A floor robot rests at the front on one small swivelling roller. This is the roller.

- It turns on a fixed steel pin, 2 mm across, whose axis is 7 mm above the floor.
- The cheeks beside it stand 12.9 mm apart at the pin; the fork's roof is 12 mm above the pin.
- It carries up to 14 N, at 0.28 m/s.
- It swivels on the spot whenever the robot turns, and must not mark wood.
- Hair and grit get in; users pull out pin and roller to clean them.
- 200,000 a year.

The pin's height sets the diameter at 14 mm, so at full speed the roller makes about 380 turns a minute. Nylon runs dry on steel at that rate: 14 N on a bore 2.2 mm across and 12 mm long is about 0.5 MPa, at 0.04 m/s.

A straight cylinder would scrub at both ends when it swivels. The roller is therefore a barrel, 14 mm at the middle and 11.6 mm at the ends, which touches a hard floor near its centre.

A solid body would sink as it cools and lose its round shape. So it is moulded as a rim and a hub, joined by a 2.4 mm web at mid-width. The mould parts at the crown, where the diameter is largest, and both halves draw freely. That line also runs on the floor, where flash would score wood, so the rollers must be tumbled smooth after moulding.

A length of 12 mm leaves a little over 0.4 mm at each cheek.

The model, in CadQuery:

```python
"""Caster roller, stood on end: the pin's axis is z, and the roller's middle lies at the origin."""

import cadquery as cq

ROLLER_D = 14
ROLLER_W = 12


def turned(section):
    """Revolves a section, drawn in (r, z), about z."""
    return section.revolve(360, (0, 0, 0), (0, 1, 0))


r, half = ROLLER_D / 2, ROLLER_W / 2
section = (
    cq.Workplane("XZ")
    .moveTo(r - 1.2, -half)
    .threePointArc((r, 0), (r - 1.2, half))
    .lineTo(r - 2.6, half)
    .lineTo(r - 2.7, 1.2)
    .lineTo(2.5, 1.2)
    .lineTo(2.4, half)
    .lineTo(1.1, half)
    .lineTo(1.1, -half)
    .lineTo(2.4, -half)
    .lineTo(2.5, -1.2)
    .lineTo(r - 2.7, -1.2)
    .lineTo(r - 2.6, -half)
    .close()
)
roller = turned(section)

result = roller
```
